The horn passes a servo's torque, 7.85 N m at a rare stall, from its splined shaft to a 2 mm thick bracket leg. Measured along the shaft from the outer face of the output bearing, whose inner ring is 8.4 mm across, the 25-tooth spline (5.9 across, 5.4 at the roots) runs from 0.5 to 4.7 with an M3 thread in its end, the case has an 11 mm opening that ends at 0.7, and the bracket leg lies at 4.9, held by four M2.5 × 5 screws on a 14 mm circle. It is exposed to room air and handling, and 1,500 are made a year.

The part is round apart from its spline and threads, so I turn it from 303 stainless, which cuts well and does not rust where it lies bare. The spline is broached right through, 0.01 mm tight, so it adds no play. At stall it carries 7.85 / 0.00283 = 2,780 N over 25 teeth, 0.25 high and 3.9 long: 114 MPa.

A nose 8 mm across and 0.3 high touches only the bearing's inner ring and keeps the 10.6 mm hub off the shield. The hub has 0.2 mm all round in the case's opening. The flange is 19 across and 3 thick, which the 5 mm screws fill exactly after passing the 2 mm leg. Each screw takes 7.85 / (4 × 0.007) = 280 N.

The horn is 4.9 long and stands 0.2 beyond the shaft's end, so the centre screw clamps the horn and not the shaft.

CAD program (CadQuery, mm):

```python
"""Drive horn.

Z runs outward along the shaft from the middle of the case: the bearing's outer face is at Z = 16.3, the bracket leg lies on Z = 21.2.
"""

import math
import cadquery as cq

CASE_DEPTH = 34
FRONT = CASE_DEPTH / 2
M2_5_D = 2.5
BEARING_WIDTH = 5
BEARING_LIP = 0.6
SHAFT_FLOAT = 0.1  # off the lip, so that closing the cover cannot clamp the bearings
UPPER_BEARING_Z = FRONT - BEARING_LIP - SHAFT_FLOAT - BEARING_WIDTH
SPLINE_TEETH, SPLINE_D, SPLINE_ROOT_D, SPLINE_ROOT_FLAT = 25, 5.9, 5.4, 0.1  # the 25T servo spline: rolled V grooves of 90 degrees
SPLINE_PRESS = 0.01
HORN_FOOT = UPPER_BEARING_Z + BEARING_WIDTH
DISC_D = 19
DISC_HOLE_CIRCLE = 14
HORN_FACE = 21.2
HORN_FLANGE, HORN_HUB_D, HORN_NOSE_D, HORN_NOSE = 3, 10.6, 8, 0.3
HORN_PILOT, HORN_LEAD_IN = 5.3, 0.45  # drilled for the broach
DISC_CHAMFER = 0.3


def polar(radius, degrees):
    return (radius * math.cos(math.radians(degrees)), radius * math.sin(math.radians(degrees)))


def spline_points(tight=0):
    """The corners of the spline or, so much tighter across, of the horn's broached hole."""
    side = [(d / 2, math.degrees((SPLINE_ROOT_FLAT + d - SPLINE_ROOT_D) / d)) for d in (SPLINE_ROOT_D, SPLINE_D)]
    groove = [(radius, -half) for radius, half in side[::-1]] + side
    return [polar(radius - tight / 2, k * 360 / SPLINE_TEETH + half) for k in range(SPLINE_TEETH) for radius, half in groove]


nose = HORN_FOOT + HORN_NOSE
spline = (
    cq.Workplane("XY", origin=(0, 0, HORN_FOOT))
    .polyline(spline_points(SPLINE_PRESS))
    .close()
    .extrude(HORN_FACE - HORN_FOOT)
)

horn = (
    cq.Workplane("XY", origin=(0, 0, HORN_FACE))
    .circle(DISC_D / 2)
    .extrude(-HORN_FLANGE)
    .edges("%CIRCLE")
    .chamfer(DISC_CHAMFER)
    .faces("<Z")
    .workplane()
    .circle(HORN_HUB_D / 2)
    .extrude(HORN_FACE - HORN_FLANGE - nose)
    .faces("<Z")
    .workplane()
    .circle(HORN_NOSE_D / 2)
    .extrude(HORN_NOSE)
    .faces("<Z")
    .workplane()
    .hole(HORN_PILOT)
    .faces("<Z")
    .edges(cq.selectors.RadiusNthSelector(0))
    .chamfer(HORN_LEAD_IN)
    .cut(spline)
    .faces(">Z")
    .workplane(origin=(0, 0, HORN_FACE))
    .polarArray(DISC_HOLE_CIRCLE / 2, 0, 360, 4)
    .hole(M2_5_D, HORN_FLANGE)
)

result = horn
```
